- Links a leg press's driven slide to its load cell and to two flexible blades that carry the carriage's moments.
- Datum: the cell's bolt axis on the cell's inner face; x along the beam.
- Cell: M12 bolt, with a 16 mm sleeve standing 4 mm proud of its face.
- Four steel plates from the slide, above and below at z = ±15: M6 at x = ±59, ±95, ±131 and 8 mm dowels at x = ±77, ±113, all 10 mm behind the cell's face.
- Blades: 20 mm wide, against faces at x = ±160; one M6 at z = 0 and two 8 mm dowels at z = ±13.5, all 10 mm behind the cell's face.
- Circuit board: on top, between the steel plates; M3 at x = ±22, 10 mm behind the cell's face. The machine's right side has the same bar rolled over, so both faces need these holes.
- Room: 24 mm deep behind the cell's face, but 21.5 mm at x = ±140.5 to ±152, where the slide has plastic shoes; 104 mm high.
- Loads: 6 kN along x at the cell, and up to 21 kN in a run into the end stop, whose damper halts the slide through it. Each blade pulls 5.3 kN up or down, and 11.6 kN in a run into the end stop.
- 80 a year.

The blades set the worst case in bending. At 11.6 kN, a blade's middle at x = 161 bends the bar about its outer dowel hole at x = 113 with up to 11.6 × 48 = 557 N·m. There the 20 × 30 mm section is down to 12 × 30, or 1,800 mm³, so it may see 310 MPa. That is beyond 6061's yield of about 275, so the bar is milled from 7075.

Its height of 30 mm fits between the steel plates. The blades' dowels reach z = 17.5 and would break out of it, so the last 16 mm at each end grow to 43 mm, with 4 mm radii behind them.

A 4 mm deep seat takes the cell's sleeve, which carries the push in place of the bolt's shank. At 21 kN it presses on the seat with 21,000 / (16 × 4) = 328 MPa, against 7075's yield of about 500. Dowel holes are reamed to 7.97 mm for a press fit. The bar's inner face keeps 4 mm from the beam's cover and 1.5 mm from the slide's shoes.

The part in build123d (millimetres):

```python
"""Tongue bar. x and z count from the cell's bolt axis, y from the beam's middle: the cell's inner face is at y = 169."""

import math
from build123d import *

PITCH = {3: 0.5, 4: 0.7, 5: 0.8, 6: 1.0, 8: 1.25, 10: 1.5, 12: 1.75}
NECK_HALF = 140
TONGUE_IN = 149
TONGUE_OUT = 169
TONGUE_H = 15
TONGUE_Y = (TONGUE_IN + TONGUE_OUT) / 2
FINGER_SIZE = (90, 54)
FINGER_ROWS = 37  # from the screws in the slide to those in the tongue bar
FINGER_X = NECK_HALF - FINGER_SIZE[0] / 2
FINGER_Y = TONGUE_Y - FINGER_ROWS / 2
FINGER_SCREWS_X = (-36, 0, 36)  # from a finger's middle
FINGER_DOWELS_X = (-18, 18)  # from a finger's middle
DOWEL_SEAT = 7.97  # reamed under size, so that the hardened dowels of fingers and blades are pressed in
LINK_PCB_HOLES = (44, FINGER_ROWS)
GROOVE_H = 52
BLADE_X = 160  # the bar's end faces, which the blades lie against
CLAMP_HALF = 21.5  # of each of a blade's three joints
BLADE_JOINTS_Z = [k * (GROOVE_H + CLAMP_HALF) for k in (0, -1, 1)]
BLADE_DOWEL_Z = 13.5  # on each side of a joint's screw
BLADE_DOWEL_SINK = 11.5
TONGUE_PAD = (16, 4)  # length of each tall end, and the radius behind it
CELL_SLEEVE = (16, 4)  # diameter, depth in each part
X, Y, Z = Vector(1, 0, 0), Vector(0, 1, 0), Vector(0, 0, 1)
UP = (Align.CENTER, Align.CENTER, Align.MIN)
SIDES = (1, -1)  # left, right


def side_view(y):
    """The sketch plane (x, z) at y; it faces -y."""
    return Plane.XZ.offset(-y)


def outline(corners):
    """A face through corners (u, v) or (u, v, radius)."""
    points, runs = [Vector(c[0], c[1]) for c in corners], []
    for k, corner in enumerate(corners):
        here, radius = points[k], corner[2] if len(corner) > 2 else 0
        back, on = (points[k - 1] - here).normalized(), (points[(k + 1) % len(points)] - here).normalized()
        half = math.radians(back.get_angle(on)) / 2
        reach = radius / math.tan(half)
        runs.append((here + back * reach, here + (back + on).normalized() * (radius / math.sin(half) - radius), here + on * reach) if radius else (here,))
    edges = []
    for run, following in zip(runs, runs[1:] + runs[:1]):
        if len(run) == 3:
            edges.append(Edge.make_three_point_arc(*run))
        if (following[0] - run[-1]).length > 1e-6:
            edges.append(Edge.make_line(run[-1], following[0]))
    face = Face(Wire(edges))
    return face if face.normal_at().Z > 0 else -face


def mirrored(half):
    """A half outline completed about its v axis."""
    return half + [(-c[0], *c[1:]) for c in half[::-1]]


def toward(points, way):
    return [Location(Plane(origin=p, z_dir=way)) for p in points]


def rod(points, way, d, length, mode=Mode.ADD):
    with Locations(*toward(points, way)):
        Cylinder(d / 2, length, align=UP, mode=mode)


def bore(points, way, d, depth):
    rod(points, way, d, depth, Mode.SUBTRACT)


def tapped(points, way, m, depth):
    """Blind tapped holes, drilled three pitches past the thread."""
    bore(points, way, m, depth)
    bore(points, way, round(m - PITCH[m] + 0.01, 1), depth + 3 * PITCH[m])


def on_fingers(xs):
    """Places (x, y) in the slide's row and in the tongue bar's."""
    return [[(s * FINGER_X + x, FINGER_Y + row * FINGER_ROWS / 2) for s in SIDES for x in xs] for row in (-1, 1)]


def finger_holes(row):
    """For the fingers, which are the steel plates from the slide, and the circuit board. They are in both faces, since the machine's right side has the same bar rolled over."""
    bore([(x, y, TONGUE_H) for x, y in on_fingers(FINGER_SCREWS_X)[row]], -Z, 6, 2 * TONGUE_H)
    bore([(x, y, TONGUE_H) for x, y in on_fingers(FINGER_DOWELS_X)[row]], -Z, DOWEL_SEAT, 2 * TONGUE_H)
    y = on_fingers([0])[row][0][1]
    for s in SIDES:
        tapped([(a * LINK_PCB_HOLES[0] / 2, y, s * TONGUE_H) for a in SIDES], -s * Z, 3, 8)


def blade_holes(joints):
    for s in SIDES:
        tapped([(s * BLADE_X, TONGUE_Y, z) for z in joints], -s * X, 6, 15)
        bore([(s * BLADE_X, TONGUE_Y, z + a * BLADE_DOWEL_Z) for z in joints for a in SIDES], -s * X, DOWEL_SEAT, BLADE_DOWEL_SINK + 3)


pad_x, radius = BLADE_X - TONGUE_PAD[0], TONGUE_PAD[1]
with BuildPart() as bar:
    with BuildSketch(side_view(TONGUE_OUT)):
        add(outline(mirrored([(pad_x, -TONGUE_H, radius), (pad_x, -CLAMP_HALF), (BLADE_X, -CLAMP_HALF), (BLADE_X, CLAMP_HALF), (pad_x, CLAMP_HALF), (pad_x, TONGUE_H, radius)])))
    extrude(amount=TONGUE_OUT - TONGUE_IN)
    bore([(0, TONGUE_OUT, 0)], -Y, 12, TONGUE_OUT - TONGUE_IN)
    bore([(0, TONGUE_OUT, 0)], -Y, *CELL_SLEEVE)
    finger_holes(1)
    blade_holes(BLADE_JOINTS_Z[:1])

result = bar.part
```
